Design the body that holds a servo motor's stator and joins its two end shields, 137 mm apart. Measured from the front end, the steel stack runs from 17 to 87 mm and is 122.2 mm across. Its back has a 9 mm notch every 30 degrees, except at 75 degrees, where it is plain. It passes on 28.65 N m and about 140 W, at up to 100 C. Each shield has a 122.92 mm spigot, 5.5 mm long, with an O-ring, four M6 screws at 68 mm radius (34, 124, 214 and 304 degrees) and a 4 mm dowel at 67.7 mm radius, 55.5 degrees. All angles run anticlockwise from the right, seen from the rear.

Stay within a 130 mm square and leave the corners open for M8 cap heads, 13 mm across, on a 145 mm circle. On top, leads need an 18 mm square opening from 104 to 122 mm. A pedestal takes M3 screws 22.5 mm either side of centre at 74 and 96 mm, and one on centre at 128 mm. An M4 earth screw sits 13 mm right of centre, seen from the rear, at 74 mm. Pedestal and earth need bare metal. The pedestal's foot is 53 mm wide from 64.2 to 105.8 mm, and its tail 27.2 mm wide from there to 132.6 mm. We build 20,000 a year.

The outside is the same along all 137 mm, so I extrude it in 6063-T6 and saw it to length. The die gives twenty cooling grooves, 4 mm wide and 3.5 to 6 mm deep, at no machining time. Between groove and register the wall is down to about 3 mm. Corner notches stand 44.5 mm from the axis and clear the bolt heads by about 0.25 mm.

The 122 mm stator seat and both 123 mm registers are bored in one chucking, which keeps stator and bearings in line. The seat is 0.2 mm smaller than the stack, so the housing is shrunk on hot; 0.09 mm of grip remains at 100 C. Behind the seat the bore drops to 120.5 mm, and that shoulder stops the stack.

A land milled 0.2 mm deep on top gives pedestal and earth lug bare metal. The pedestal's four foot threads are blind. The earth thread goes through, but lies over the stack, whose back closes it. The tail's thread, on centre at 128 mm, opens into the motor, so its screw needs an O-ring under the head.

The part in CadQuery (millimetres):

```python
"""Housing. z runs back from the motor's mounting face, so the housing's front end lies at z = 17; y is up, and x points right, seen from the rear."""

from math import cos, radians, sin, tan
import cadquery as cq

FRAME = 130
HALF = FRAME / 2
HOUSING_FRONT = 17
HOUSING_REAR = 154
POWER_AT = 102
NOTCH, NOTCH_BEVEL, LUG_R = 44.5, 4, 4
GROOVE_OUT, GROOVE_W, GROOVE_PITCH = 36, 4, 5.4
GROOVE_DEPTHS = (3.5, 6, 4.3)  # from the corner inward
GROOVES = (3, 2, 3, 2)  # each way from the middle of the side, top, side and bottom
RAW_BORE, STATOR_SEAT, REGISTER, REGISTER_L = 120.5, 122, 123, 7
TIE_R, TIE_ANGLES = 68, (34, 124, 214, 304)
TIE_THREAD = 14
TIE_DRILLED = 17
DOWEL_D = 4
DOWEL_IN = 8
DOWEL_R = 67.7
DOWEL_ANGLE = 55.5
DOWEL_PRESS = DOWEL_D - 0.02
WINDOW_W, WINDOW_FROM, WINDOW_TO, WINDOW_R = 18, 121, 139, 3.5  # way for the leads
LAND_DEPTH, LAND_MARGIN, LAND_R = 0.2, 0.6, 3.1  # bare metal under the pedestal and the earth lug
LAND = HALF - LAND_DEPTH
EARTH_AT = (13, 91)  # over the stack, whose back closes the hole
FOOT_W = 53
TOWER_W = 41
TAIL_W = 26
TAIL_END = 47
FOOT_SCREWS = [(x, y) for x in (-22.5, 22.5) for y in (-11, 11)]
TAIL_SCREW = (0, 43)
STACK_AT = 34
STACK_L = 70
STACK_END = STACK_AT + STACK_L
PITCH = {3: 0.5, 4: 0.7, 6: 1}


def polar(r, angle):
    return r * cos(radians(angle)), r * sin(radians(angle))


def turned(points, angle):
    """Outline points (x, y, corner radius if any), turned about the origin."""
    c, s = cos(radians(angle)), sin(radians(angle))
    return [(x * c - y * s, x * s + y * c, *r) for x, y, *r in points]


def mirrored(points):
    """A whole outline from its half below the x axis."""
    return [*points, *((x, -y, *r) for x, y, *r in reversed(points))]


def outline(points):
    """A wire through points (x, y) or (x, y, corner radius)."""
    wire = cq.Wire.makePolygon([cq.Vector(p[0], p[1], 0) for p in points], close=True)
    for radius in sorted({p[2] for p in points if len(p) > 2}):
        corners = [cq.Vector(p[0], p[1], 0) for p in points if p[2:] == (radius,)]
        wire = wire.fillet2D(radius, [v for v in wire.Vertices() if any((v.Center() - c).Length < 1e-4 for c in corners)])
    return wire


def section(points):
    """A half section (radius, z), revolved about z."""
    return cq.Workplane("XZ").polyline(points).close().revolve(360, (0, 0, 0), (0, 1, 0))


def at(r, angles, z=0):
    return [(*polar(r, a), z) for a in angles]


def point_length(d):
    """Length of a carbide drill's 140 degree point."""
    return d / 2 * tan(radians(20))


def blind_hole(d, depth, drilled=None):
    """A hole down from z = 0, ending in the drill's point; with `drilled`, tapped to `depth`."""
    core, floor = (d - PITCH[d], drilled) if drilled else (d, depth)
    step = [(core / 2, -depth), (core / 2, -floor)] if drilled else []
    return section([(0, 0), (d / 2, 0), (d / 2, -depth), *step, (0, -floor - point_length(core))])


def body_points():
    """The square with a notch at each corner for a mounting bolt and its key."""
    corner = [(HALF, NOTCH, LUG_R), (NOTCH + NOTCH_BEVEL, NOTCH, 2), (NOTCH, NOTCH + NOTCH_BEVEL, 2), (NOTCH, HALF, LUG_R)]
    return [turned(corner, 90 * k) for k in range(4)]


def housing_points():
    """The extruded section: the body with its cooling grooves."""
    points = []
    for k, (count, corner) in enumerate(zip(GROOVES, body_points())):
        side = []
        for n in range(count):
            y, floor = -GROOVE_OUT + n * GROOVE_PITCH, HALF - GROOVE_DEPTHS[n]
            side += [(HALF, y, 0.4), (floor, y, 0.8), (floor, y + GROOVE_W, 0.8), (HALF, y + GROOVE_W, 0.4)]
        points += turned(mirrored(side), 90 * k) + corner
    return points


def housing_bore():
    """The bore as (radius, z): front register, stator seat up to its shoulder, rear register."""
    wide, seat, raw = REGISTER / 2, STATOR_SEAT / 2, RAW_BORE / 2
    return [(wide + 0.4, HOUSING_FRONT), (wide, HOUSING_FRONT + 0.8), (wide, STACK_AT - 2), (seat, STACK_AT - 1), (seat, STACK_END), (raw, STACK_END),
            (raw, HOUSING_REAR - REGISTER_L), (wide, HOUSING_REAR - REGISTER_L), (wide, HOUSING_REAR - 0.8), (wide + 0.4, HOUSING_REAR)]


FOOT_THREAD, FOOT_DRILLED = 5.2, 6.4


def land_patches():
    """The land as width, from and to: under the foot it runs out into the grooves, and it goes on under the tail."""
    end, tail_end = TOWER_W / 2 + 0.3 + LAND_MARGIN, TAIL_END + 0.6 + LAND_MARGIN
    return [(FOOT_W + 2 * LAND_R + 2 * LAND_MARGIN, POWER_AT - end, POWER_AT + end), (TAIL_W + 1.2 + 2 * LAND_MARGIN, POWER_AT, POWER_AT + tail_end)]


def top_pocket(width, z0, z1, radius, depth):
    """A rounded rectangle, sunk from the top face."""
    return (
        cq.Workplane("XZ", origin=(0, HALF, (z0 + z1) / 2))
        .rect(width, z1 - z0)
        .extrude(depth)
        .edges("|Y")
        .fillet(radius)
    )


housing = (
    cq.Workplane("XY")
    .add(outline(housing_points()))
    .toPending()
    .extrude(HOUSING_REAR - HOUSING_FRONT)
    .translate((0, 0, HOUSING_FRONT))
    .cut(section([(0, HOUSING_FRONT), *housing_bore(), (0, HOUSING_REAR)]))
)

for z, flip in ((HOUSING_FRONT, 180), (HOUSING_REAR, 0)):
    tie_hole = blind_hole(6, TIE_THREAD, TIE_DRILLED).rotate((0, 0, 0), (1, 0, 0), flip)
    for place in at(TIE_R, TIE_ANGLES, z):
        housing = housing.cut(tie_hole.translate(place))
    dowel_hole = blind_hole(DOWEL_PRESS, DOWEL_IN + 0.7).rotate((0, 0, 0), (1, 0, 0), flip)
    for place in at(DOWEL_R, [DOWEL_ANGLE], z):
        housing = housing.cut(dowel_hole.translate(place))

# top face: the land, the leads' window, the pedestal's threads and the earth thread
for width, z0, z1 in land_patches():
    housing = housing.cut(top_pocket(width, z0, z1, LAND_R, LAND_DEPTH))
top = cq.Workplane("XZ", origin=(0, HALF, 0))
housing = (
    housing.cut(top_pocket(WINDOW_W, WINDOW_FROM, WINDOW_TO, WINDOW_R, 10))
    .cut(top.center(TAIL_SCREW[0], POWER_AT + TAIL_SCREW[1]).circle(3 / 2).extrude(10))
    .cut(cq.Workplane("XZ", origin=(0, HALF, 0)).center(*EARTH_AT).circle(4 / 2).extrude(10))
)
foot_hole = blind_hole(3, FOOT_THREAD, FOOT_DRILLED).rotate((0, 0, 0), (1, 0, 0), -90)
for x, y in FOOT_SCREWS:
    housing = housing.cut(foot_hole.translate((x, LAND, POWER_AT + y)))

result = housing
```
